Half the chassis of an indoor robot ball; 80,000 a year. Two identical halves meet at z=0, one turned about the upright. The wheel axle is x=y=0, y is up; mm.

Inside:
- Cell 18.8×69 along x, y=−15.5, 48 g, foam-padded.
- Gear motor, x=−17.15: boss 4, M1.6 holes ±4.5 in x. The other motor's 7.6 encoder passes at x=+17.15.
- Boards 30.4 wide, undersides y=10 and 22, screws z=13.1, x=−21.5 and 9.
- Upright brackets: x=±33, screws y=13.4, z=13.1.
- Metal channel 30.8 wide, screw (6.3,32.8).

Outside:
- Steel axle 5.9, knurled 6.2 to z=18, head 9 at z=10.5–12. Bush face z=19.5. Load 54 N at z=23.3.
- Shell lugs: seat z=17.5, screws (±28.1,±19.7), opening 74.4.
- Lamp board: z=19.7, screws radius 28.3 at 90/234/306°, lead 167°.
- Wheel bore 75.6 from z=20.3.

Let 2.5 W of heat out; keep hair out. Expect parcel drops.

One mould must serve both sides, so each half has two posts that reach the mid-plane. A screw passes through the first and bites in the other half's second.

The base is a 1.8 mm plate, 80 mm across, in tough PC-ABS. It is moulded round the axle, which 7.3 mm of plastic grips. The 54 N acts 4 mm beyond that, a moment of 216 N·mm.

Ribs of 1.2 mm cradle the cell. If a drop stops it at 100 g, it pushes with 47 N, so webs brace the end stops. Bosses with ledges carry boards and brackets. Their screw holes lie across the draw and need three slides.

Outside, a 74 mm collar runs 1.7 mm into the wheel's bore with 0.8 mm of gap, against hair. It is cut away where the four shell lugs pass. Openings in the plate let warm air out into the wheels.

The part in CadQuery (millimetres):

```python
"""Frame. Half of the chassis; the other half is the same piece, turned about the upright."""

import math
import cadquery as cq

BAND_HALF = 19.5
WALL, FLANGE = 2, 1.8
DRAFT = 0.6
COLLAR_R, COLLAR_END = 37, 22
LUG_Y = 28.1
LUG_Z = 19.7
LUG_GAP = (7, 14)
RIB, ROOT = 1.2, 0.5  # a rib's thickness and the radius of inside corners
FIT = 0.1  # play a side in moulded seats
RECEIVER_WINDOW_Z = 13.4
DISH_IN = 27.5
MODULE = 0.7
PINION_TEETH = 15
RING_TEETH = 64
MESH = MODULE * (RING_TEETH - PINION_TEETH) / 2
MOTOR_BOSS = 4
MOTOR_HOLES = 9
BUSH_L = 10
BUSH_FLANGE = 1
STUB_D, STUB_KNURL_D, STUB_HEAD_D, STUB_HEAD, STUB_ROOT, STUB_KNURL_END = 5.9, 6.2, 9, 1.5, 12, 18
END_PLAY = 0.2
HUB_IN = DISH_IN + WALL - BUSH_L + BUSH_FLANGE
STUB_END = DISH_IN + WALL + END_PLAY
PLATE_IN, PLATE_T, PLATE_R, PLATE_FOOT = 15.4, 1.8, 40, -37.4
PLATE_OUT = PLATE_IN + PLATE_T
POST, POST_D, POST_BORE, POST_FLOOR, POST_SOLID, POST_SPIGOT = (27.5, -1.5), 7.4, 4.4, 1.6, 7.4, 4.4
PILOT = 1.6
BOSS_D = 4.4
CLEAR = 2.3
SMALL_PILOT = 1.35
SMALL_BOSS_D = 3.8
CELL_D, CELL_L, CELL_Z, CRADLES, CRADLE_TIP = 18.8, 69, -15.5, (13, 22), 5  # a protected 18650 pack; the bay takes 68.5 to 69.5
CELL_BAY = 71
CELL_STOP_Z = -12.3
END_PAD = (16, 6)
CELL_PAD = (12, 7)
PAD_SEAT = 11.6
LOW_VENT, MIDDLE_VENT, TOP_VENT = (17.5, -12, 5, 9), (-3, 16.5, 16, 6), (20, 25.5, 5)  # place and size; air circles through the wheels' hollows
BOARD_L = 50
BOARD_T = 1.6
SEAT_X, SEAT_DEPTH, LEDGE, LEDGE_LEAD = 13.1, 4.7, 2.5, 0.5  # the bosses and ledges to which boards and carrier are screwed
DRIVE_Z, DRIVE_SCREW, DRIVE_NOTCH, MAIN_Z, MAIN_SCREW = 10, -21.5, (10, 6.5), 22, 9
END_SEAT, END_LEDGE = 33, 5  # the seats of the upright brackets, which are the camera's carrier and the receiver board
CARRIER_H = 15
LIGHT_BOARD_Z = 19.7
LIGHT_SCREW_R, LIGHT_SCREW_ANGLES, LIGHT_LEAD_ANGLE, LIGHT_LEAD_SLOT = 28.3, (90, 234, 306), 167, (6, 3)
SPREADER_SCREW = (6.3, 32.8)
SLOPE = math.tan(math.radians(DRAFT))
LUG_OUT = BAND_HALF - SLOPE * LUG_Z


def polar(r, angle):
    return r * math.cos(math.radians(angle)), r * math.sin(math.radians(angle))


def four(x, y):
    return [(i * x, j * y) for i in (-1, 1) for j in (-1, 1)]


SIDE_SCREWS, LIGHT_SCREWS = four(LUG_Y, LUG_Z), [polar(LIGHT_SCREW_R, angle) for angle in LIGHT_SCREW_ANGLES]


def cones(points, z, bottom, top, height):
    """Upright cones that stand at z."""
    cone = cq.Solid.makeCone(bottom, top, height)
    return cq.Workplane("XY", origin=(0, 0, z)).pushPoints(points).eachpoint(lambda place: cone.moved(place))


def flared(points, z, width, height, depth, draft, r=0):
    """Blocks that stand at z and widen upward; r rounds their corners."""
    spread = depth * math.tan(math.radians(draft))
    low = cq.Sketch().rect(width, height)
    high = cq.Sketch().rect(width + 2 * spread, height + 2 * spread)
    if r:
        low, high = low.vertices().fillet(r), high.vertices().fillet(r + spread)
    block = cq.Workplane("XY").placeSketch(low, high.moved(cq.Location(cq.Vector(0, 0, depth)))).loft().val()
    return cq.Workplane("XY", origin=(0, 0, z)).pushPoints(points).eachpoint(lambda place: block.moved(place))


def pilots(points, z, d, depth):
    """Cored holes for thread-forming screws, from z down."""
    return cones(points, z - depth, d / 2 - depth * SLOPE, d / 2, depth)


def turned(x, y, angle):
    return cq.Location(cq.Vector(x, y, 0), cq.Vector(0, 0, 1), angle)


def seats():
    """Where a frame carries drive board, main board, receiver board and camera carrier: a screw's place, with x toward its head, and its ledge's ends."""
    edge = CARRIER_H / 2 + FIT
    return [(turned(DRIVE_SCREW, DRIVE_Z, 90), 0, DRIVE_SCREW - DRIVE_NOTCH[1] - FIT), (turned(MAIN_SCREW, MAIN_Z, 90), 0, MAIN_SCREW - BOARD_L / 2 - FIT),
            *[(turned(way * END_SEAT, RECEIVER_WINDOW_Z, 90 - 90 * way), way * END_LEDGE, -way * edge) for way in (1, -1)]]


def board_seat(start, end):
    """A boss and a ledge on the plate's inner face; the lip at the ledge's end locates what lies on it."""
    way, r = math.copysign(1, end), SMALL_BOSS_D / 2
    ledge = (
        cq.Workplane("XY", origin=(0, 0, PLATE_IN))
        .polyline([(-RIB, start), (0, start), (0, end), (BOARD_T - LEDGE_LEAD, end), (BOARD_T, end + way * LEDGE_LEAD), (BOARD_T, end + way * RIB),
                   (-RIB, end + way * RIB)])
        .close()
        .extrude(-LEDGE)
    )
    boss = (
        cq.Workplane("YZ")
        .moveTo(r, SEAT_X)
        .lineTo(r + 0.1, PLATE_IN)
        .lineTo(-r - 0.1, PLATE_IN)
        .lineTo(-r, SEAT_X)
        .threePointArc((0, SEAT_X - r), (r, SEAT_X))
        .close()
        .extrude(-SEAT_DEPTH)
    )
    back = (  # gives the boss's back its draft
        cq.Workplane("XZ")
        .polyline([(-SEAT_DEPTH, PLATE_IN), (-SEAT_DEPTH + 5 * SLOPE, PLATE_IN - 5), (-SEAT_DEPTH - 1, PLATE_IN - 5), (-SEAT_DEPTH - 1, PLATE_IN)])
        .close()
        .extrude(5, both=True)
    )
    hole = cq.Workplane("YZ", origin=(0, 0, SEAT_X)).circle(SMALL_PILOT / 2).extrude(2 * SEAT_DEPTH, both=True)
    return boss.cut(back).union(ledge).cut(hole)


POSTS = [(way * POST[0], POST[1]) for way in (1, -1)]  # a screw passes through the first and bites in the other frame's second


def stub_profile():
    r, knurl, rim, head = STUB_D / 2, STUB_KNURL_D / 2, STUB_HEAD_D / 2, STUB_ROOT - STUB_HEAD
    return [(0, head), (rim - 0.3, head), (rim, head + 0.3), (rim, STUB_ROOT), (knurl + 0.2, STUB_ROOT), (knurl, STUB_ROOT + 0.2),
            (knurl, STUB_KNURL_END), (r, STUB_KNURL_END + 0.4), (r, STUB_END - 0.4), (r - 0.3, STUB_END), (0, STUB_END)]


stop = (CELL_BAY + RIB) / 2
cell = cq.Workplane("YZ", origin=(0, CELL_Z, 0)).circle(CELL_D / 2 + FIT).extrude((CELL_L - 2) / 2, both=True)
web_z = CELL_D / 2 + 2 * FIT
cradle = (
    cq.Workplane("XY")
    .union(flared([(way * u, CELL_Z) for u in CRADLES for way in (-1, 1)], CRADLE_TIP, RIB, CELL_D - 0.4, PLATE_IN - CRADLE_TIP, DRAFT))
    # end stops
    .union(flared([(way * stop, CELL_STOP_Z) for way in (-1, 1)], CRADLE_TIP, RIB, END_PAD[1], PLATE_IN - CRADLE_TIP, DRAFT))
    .cut(cell)
    # webs brace the end stops against the cell's weight in a fall
    .union(flared([(way * (stop + CRADLES[1]) / 2, CELL_STOP_Z) for way in (-1, 1)], web_z, stop - CRADLES[1], RIB, PLATE_IN - web_z, DRAFT))
)

middle = math.degrees(math.atan2(LUG_Z, LUG_Y)) + (LUG_GAP[1] - LUG_GAP[0]) / 2
gaps = [turned(*polar(COLLAR_R, angle), angle) for angle in (middle, -middle, 180 - middle, 180 + middle)]
collar = (
    cq.Workplane("XZ")
    .polyline([(COLLAR_R - 1.5, PLATE_OUT), (COLLAR_R, PLATE_OUT), (COLLAR_R - 0.06, COLLAR_END - 0.4), (COLLAR_R - 0.4, COLLAR_END),
               (COLLAR_R - 1.4, COLLAR_END)])
    .close()
    .revolve(360, (0, 0, 0), (0, 1, 0))
    # the shells' lugs pass here
    .cut(flared(gaps, PLATE_OUT, 8, math.radians(sum(LUG_GAP)) * COLLAR_R, 6, 1))
)

foot = math.sqrt(PLATE_R**2 - PLATE_FOOT**2)
frame = (
    cq.Workplane("XY", origin=(0, 0, PLATE_IN))
    .moveTo(foot, PLATE_FOOT)
    .threePointArc((0, PLATE_R), (-foot, PLATE_FOOT))
    .close()
    .extrude(PLATE_T)
    .union(cones(POSTS, 0, POST_D / 2 - PLATE_IN * SLOPE, POST_D / 2, PLATE_IN))
    .edges("%CIRCLE")
    .edges(cq.selectors.RadiusNthSelector(1))  # the posts' roots
    .fillet(ROOT - FIT)
    .union(cradle)
    .union(collar)
)
for place, start, end in seats():
    frame = frame.union(cq.Workplane(obj=board_seat(start, end).val().moved(place)))

frame = (
    frame.union(cones(POSTS[:1], -0.9, POST_SPIGOT / 2 - 0.15, POST_SPIGOT / 2, 0.9))
    .cut(cq.Workplane("XY").pushPoints(POSTS[1:]).circle(POST_SPIGOT / 2 + 0.05).extrude(1.1))
)
for post, floor in zip(POSTS, (POST_FLOOR, POST_SOLID)):
    frame = frame.cut(cones([post], floor, POST_BORE / 2 - 0.1, POST_BORE / 2 - 0.1 + 18 * SLOPE, 18))
frame = (
    frame.cut(cq.Workplane("XY").pushPoints(POSTS[:1]).circle(CLEAR / 2).extrude(2, both=True))
    .cut(cones(POSTS[1:], 1, PILOT / 2, PILOT / 2 - POST_SOLID * SLOPE, POST_SOLID))
)

# hollow seat of the cell's pad
pad, hollow = [
    flared([(0, CELL_Z)], PAD_SEAT + inset, CELL_PAD[0] + 1 - 2 * inset, CELL_PAD[1] + 1 - 2 * inset, PLATE_IN - PAD_SEAT + inset, 2, 2.2 - inset)
    for inset in (0, 1.6)
]
frame = frame.union(pad).cut(hollow)

# seat of the stub axle, and the shoulder on which the bush bears
stub = cq.Workplane("XZ").polyline(stub_profile()).close().revolve(360, (0, 0, 0), (0, 1, 0))
frame = (
    frame.union(cones([(0, 0)], STUB_ROOT, STUB_KNURL_D, STUB_KNURL_D + 0.1, PLATE_IN - STUB_ROOT))
    .union(cq.Workplane("XY", origin=(0, 0, PLATE_OUT)).circle(5).extrude(HUB_IN - BUSH_FLANGE - END_PLAY - PLATE_OUT))
    .cut(stub)  # moulded in
    .union(cones(SIDE_SCREWS, LUG_OUT - FLANGE - 6, BOSS_D / 2, BOSS_D / 2 + 6 * SLOPE, 6))
    .cut(pilots(SIDE_SCREWS, LUG_OUT - FLANGE, PILOT, 6))
    # they lift the light board over the shells' lugs
    .union(cones(LIGHT_SCREWS, PLATE_OUT, SMALL_BOSS_D / 2 + 0.1, SMALL_BOSS_D / 2, LIGHT_BOARD_Z - PLATE_OUT))
    .cut(pilots(LIGHT_SCREWS, LIGHT_BOARD_Z, SMALL_PILOT, 5))
)

holes = (
    cq.Workplane("XY", origin=(0, 0, PLATE_IN))
    # N20 face: boss 4, two M1.6 threads 9 apart
    .pushPoints([(-MESH, 0)])
    .circle(MOTOR_BOSS / 2 + FIT)
    .pushPoints([(-MESH + way * MOTOR_HOLES / 2, 0) for way in (-1, 1)])
    .circle(0.9)
    # room for the other motor's encoder
    .pushPoints([(MESH, 0)])
    .circle(4.5)
    # the light board's lead
    .pushPoints([polar(LIGHT_SCREW_R, LIGHT_LEAD_ANGLE)])
    .slot2D(*LIGHT_LEAD_SLOT, LIGHT_LEAD_ANGLE + 90)
    .pushPoints([SPREADER_SCREW])
    .circle(CLEAR / 2)
    .pushPoints([(way * TOP_VENT[0], TOP_VENT[1]) for way in (-1, 1)])
    .circle(TOP_VENT[2] / 2)
    .extrude(PLATE_T)
)
vents = (
    cq.Workplane("XY", origin=(0, 0, PLATE_IN))
    .pushPoints([(way * LOW_VENT[0], LOW_VENT[1]) for way in (-1, 1)])
    .rect(*LOW_VENT[2:])
    .pushPoints([MIDDLE_VENT[:2]])
    .rect(*MIDDLE_VENT[2:])
    .extrude(PLATE_T)
    .edges("|Z")
    .fillet(2)
)

result = frame.cut(holes).cut(vents)
```
